A 1 mm cord from a spring balancer ends on the round plastic cover of an elbow joint, and this piece anchors it there. The seat is a flat pocket, 17.4 x 4.4 mm. Measured from the pocket's centre along its length, pilot holes for two 1.6 mm tapping screws lie at ±5.5 mm. A 3.2 mm hole at the centre has room for the cord's knot.

The cord must come up from the knot, through the piece, and leave sideways over one long edge. It pulls with up to 48 N and slackens to about 13 N each time the elbow moves. A neighbouring round cover passes 5 mm above the floor of the pocket at its centre, but only 4.4 mm at 7 mm to either side, and the screw heads must stay under it too. Dry, indoors. 60 pieces a year.

The piece is a small beam on two screws with the cord pulling at its middle. I make it 17 x 4 x 3 mm, which drops into the pocket with 0.2 mm all round. With 1.3 mm screw heads on top it reaches 4.3 mm, just under the cover.

The centre hole is 1.2 mm, so the cord passes and its knot doesn't. Bending is 48 N x 11 mm / 4 = 132 N mm. The section beside the hole is 2.8 x 3 mm, less the 0.5 mm radii that the cord needs on top. That leaves a modulus of 3.8 mm³, so the stress is 35 MPa. 6061-T6 carries that easily.

The outline is laser-cut from 3 mm sheet with 1 mm corners, and the three holes are drilled afterwards. Tumbling then takes the burrs off, but that doesn't save the cord. It bends over two edges, the top mouth of the centre hole and the long edge, and if they were sharp they would saw at it each time the pull swings between 13 and 48 N. So both have a radius of 0.5 mm, milled with a ball-nosed cutter and polished. On the outside it runs round the whole top rim, so either long edge can face the cord, as long as the rounded side is up.

The part in build123d (millimetres):

```python
"""Cord bar."""

import math
from collections import namedtuple
from build123d import *

NZ = (0, 0, -1)
Bore = namedtuple("Bore", "at along d depth fit blind sink head pitch", defaults=(None, False, 0, None, None))
PITCH = {1.6: 0.35, 2: 0.4, 2.5: 0.45, 3: 0.5, 4: 0.7, 5: 0.8}  # ISO 261 coarse
DRILL_POINT = 118
ANCHOR_BAR = (17, 4, 3)
ANCHOR_SCREW_Y = 5.5
CORD_EDGE_R = 0.5  # polished, where the cord bends over the bar


def rounded_path(points, closed):
    """Lines through (u, v), joined by tangent arcs at each (u, v, radius)."""
    spots, corners = [Vector(*p[:2]) for p in points], []
    for k, p in enumerate(points):
        here = spots[k]
        if len(p) < 3:
            corners.append([here])
            continue
        a, b = (spots[k - 1] - here).normalized(), (spots[(k + 1) % len(spots)] - here).normalized()
        half = math.acos(a.dot(b)) / 2
        corners.append([here + a * (p[2] / math.tan(half)), here + (a + b).normalized() * (p[2] / math.sin(half) - p[2]), here + b * (p[2] / math.tan(half))])
    edges = []
    for k, corner in enumerate(corners):
        if len(corner) == 3:
            edges.append(Edge.make_three_point_arc(*corner))
        if closed or k + 1 < len(corners):
            edges.append(Edge.make_line(corner[-1], corners[(k + 1) % len(corners)][0]))
    return edges


def facing_up(edges):
    face = Face(Wire(edges))
    return face if face.normal_at().Z > 0 else -face


def outline(points):
    return facing_up(rounded_path(points, True))


def drilled_size(hole):
    """Diameter and full depth of the drill that starts a hole."""
    if hole.fit == "tap":
        pitch = hole.pitch or PITCH[hole.d]
        return hole.d - pitch, hole.depth + 2 * pitch * hole.blind
    return (round(hole.d - 0.2, 1) if hole.fit == "ream" else hole.d), hole.depth


def drill(holes):
    for hole in holes:
        mouth, (d, depth) = Plane(hole.at, z_dir=hole.along), drilled_size(hole)
        wall = [(hole.d / 2, 0), (hole.d / 2, hole.depth)]
        if hole.sink:
            wall[:1] = [(hole.sink / 2, 0), (hole.d / 2, (hole.sink - hole.d) / 2)]
        if hole.head:
            wall[:1] = [(hole.head[0] / 2, 0), (hole.head[0] / 2, hole.head[1]), (hole.d / 2, hole.head[1])]
        if depth > hole.depth:
            wall += [(d / 2, hole.depth), (d / 2, depth)]
        point = depth + hole.blind * d / 2 / math.tan(math.radians(DRILL_POINT / 2))
        revolve(mouth * (Plane.XZ * outline([(0, 0), *wall, (0, point)])), Axis(hole.at, hole.along), mode=Mode.SUBTRACT)


BAR_HOLES = [*(Bore((s * ANCHOR_SCREW_Y, 0, ANCHOR_BAR[2]), NZ, 1.8, ANCHOR_BAR[2]) for s in (1, -1)), Bore((0, 0, ANCHOR_BAR[2]), NZ, 1.2, ANCHOR_BAR[2])]

with BuildPart() as bar:
    with BuildSketch():
        RectangleRounded(*ANCHOR_BAR[:2], 1)
    extrude(amount=ANCHOR_BAR[2])
    drill(BAR_HOLES)
    # The top rim and the mouth of the cord's hole are rounded; the screw holes stay sharp under their heads.
    fillet([e for e in faces().sort_by(Axis.Z)[-1].edges() if abs(abs(e.center().X) - ANCHOR_SCREW_Y) > 1], CORD_EDGE_R)

result = bar.part
```
